Operators read and work a cabinet's display unit through this front piece, of which 800 a year are needed, flame-retardant and for indoor use. From the middle of the circuit board's front face, the display's 77 × 25.2 mm viewing area is central, in a 96.8 × 39.5 mm frame whose front is 6 mm ahead; four 3 mm light rods stand 58 mm to the left at 9 mm pitch; two arrow keys, halves of an upright 16 × 32 mm oval parted by 2.5 mm, are 62 mm to the right, and three oval keys of 12 × 8.5 mm are at 82.5 mm, at 11.5 mm pitch. The piece is held between the board and a housing whose 206 × 47 mm window has its rear edge 2 mm ahead of the board, with 5.8 mm bosses at ±88 and ±31 mm.

The piece is a shallow tray with a flange, moulded in ABS V0. Every opening faces forward, so the mould opens in one line without slides.

The body is 203 × 44 mm and leaves 1.5 mm all round in the housing's window. Its face is 2 mm thick and stands 8 mm ahead of the board, so its back lies at the front of the display's frame and no deep gap shows round the picture. In a pocket 40 mm high at the board, the piece wouldn't seat: the 0.6 mm fillets above and below the floor leave 38.6 mm flat, and the 39.5 mm frame strikes them 0.2 mm too early. Round the frame, over a length of 98.8 mm, the pocket is therefore 41.5 mm high at the board, which gives 40.1 mm flat, 0.3 mm more than the frame above and below, and leaves walls of 1.25 mm there. Elsewhere it is 40 mm high, and the walls are 2 mm thick.

The flange is 2 mm thick and fills the space between board and window edge, which clamps the piece without screws. At 210 × 54.6 mm it overlaps the window by 2 mm at the ends and 3.8 mm above and below. It still passes the board's bosses with 0.8 mm to spare.

The display opening is 78 × 26.2 mm, 0.5 mm larger all round than the viewing area. The keys have 0.4 mm round them so that they don't rub, with a 1.7 mm bar between the arrows. The light rods fit in 3.2 mm holes. The mould's gate is on the flange, where its mark is hidden.

The part in OpenSCAD (millimetres):

```openscad
// Display fascia. The middle of the board's front face is at [0, -46.5, 0]; the front faces -Y and Z is up.

$fn = 96;

DRAFT = 1;
ROOT_R = 0.6;
FASCIA_W = 203;
FASCIA_H = 44;
FASCIA_Y = -54.5;
FASCIA_T = 2;
DISPLAY_BOARD_Y = -46.5;
LCD_VIEW = [77, 25.2];
LCD_FRAME = [96.8, 39.5];
LAMP_X = -58;
LAMP_PITCH = 9;
LAMP_D = 3;
ARROW_X = 62;
ARROW_SIZE = [16, 32];
KEY_X = 82.5;
KEY_SIZE = [12, 8.5];
KEY_PITCH = 11.5;

FASCIA_R = 2.5;
POCKET_R = 1;
DEPTH = DISPLAY_BOARD_Y - FASCIA_Y;
FLOOR = DEPTH - FASCIA_T;
ROOT_STEPS = 12;
eps = 0.01;

function row(pitch, count, middle = 0) =
    [for (k = [0 : count - 1]) middle + pitch * (k - (count - 1) / 2)];

function arc(centre, r, from, to) =
    [for (k = [0 : ROOT_STEPS])
        let (a = from + (to - from) * k / ROOT_STEPS)
        centre + r * [cos(a), sin(a)]];

module rounded_rectangle(w, h, r) {
    offset(r = r) square([w - 2 * r, h - 2 * r], center = true);
}

module ellipse(rx, ry) {
    scale([rx, ry]) circle(r = 1);
}

// Hull of the child set at the centres of the four corner radii.
module corner_hull(w, h, r) {
    hull()
        for (x = [-1, 1], y = [-1, 1])
            translate([x * (w / 2 - r), y * (h / 2 - r), 0]) children();
}

module key_shapes(play) {
    translate([ARROW_X, 0])
        difference() {
            ellipse(ARROW_SIZE[0] / 2 + play, ARROW_SIZE[1] / 2 + play);
            square([2 * ARROW_SIZE[0], 2.5 - 2 * play], center = true);
        }
    for (y = row(KEY_PITCH, 3))
        translate([KEY_X, y])
            ellipse(KEY_SIZE[0] / 2 + play, KEY_SIZE[1] / 2 + play);
}

module body() {
    corner_hull(FASCIA_W, FASCIA_H, FASCIA_R)
        cylinder(h = DEPTH, r1 = FASCIA_R, r2 = FASCIA_R - DEPTH * tan(DRAFT));
}

// Fillet where the drafted wall rises from the flange.
module flange_root() {
    wall_r = FASCIA_R - (FASCIA_T + ROOT_R) * tan(DRAFT);
    points = arc([wall_r + ROOT_R / cos(DRAFT), FASCIA_T + ROOT_R],
                 ROOT_R, 270, 180 + DRAFT);
    for (k = [0 : ROOT_STEPS - 1]) {
        low = points[k];
        high = points[k + 1];
        corner_hull(FASCIA_W, FASCIA_H, FASCIA_R)
            rotate_extrude()
                polygon([[0, FASCIA_T / 2], [low[0], FASCIA_T / 2],
                         low, high, [0, high[1]]]);
    }
}

// Drafted pocket with a filleted floor.
module back_pocket(w, h) {
    wall_r = POCKET_R - (FLOOR - ROOT_R) * tan(DRAFT);
    corner_hull(w, h, POCKET_R)
        rotate_extrude()
            polygon(concat(
                [[0, -eps], [POCKET_R, -eps], [POCKET_R, 0]],
                arc([wall_r - ROOT_R / cos(DRAFT), FLOOR - ROOT_R], ROOT_R, DRAFT, 90),
                [[0, FLOOR]]));
}

module openings() {
    rounded_rectangle(LCD_VIEW[0] + 1, LCD_VIEW[1] + 1, 1);
    key_shapes(0.4);
    for (y = row(LAMP_PITCH, 4))
        translate([LAMP_X, y]) circle(d = LAMP_D + 0.2);
}

// Drawn from the display board towards the front.
translate([0, DISPLAY_BOARD_Y, 0])
    rotate([90, 0, 0])
        difference() {
            union() {
                body();
                linear_extrude(FASCIA_T)
                    rounded_rectangle(FASCIA_W + 7, FASCIA_H + 10.6, 3);  // flange
                flange_root();
            }
            back_pocket(FASCIA_W - 2 * FASCIA_T, FASCIA_H - 2 * FASCIA_T);
            back_pocket(LCD_FRAME[0] + 2, LCD_FRAME[1] + 2);  // keeps the floor's fillets clear of the frame
            translate([0, 0, FLOOR - eps])
                linear_extrude(FASCIA_T + 2 * eps) openings();
        }
```
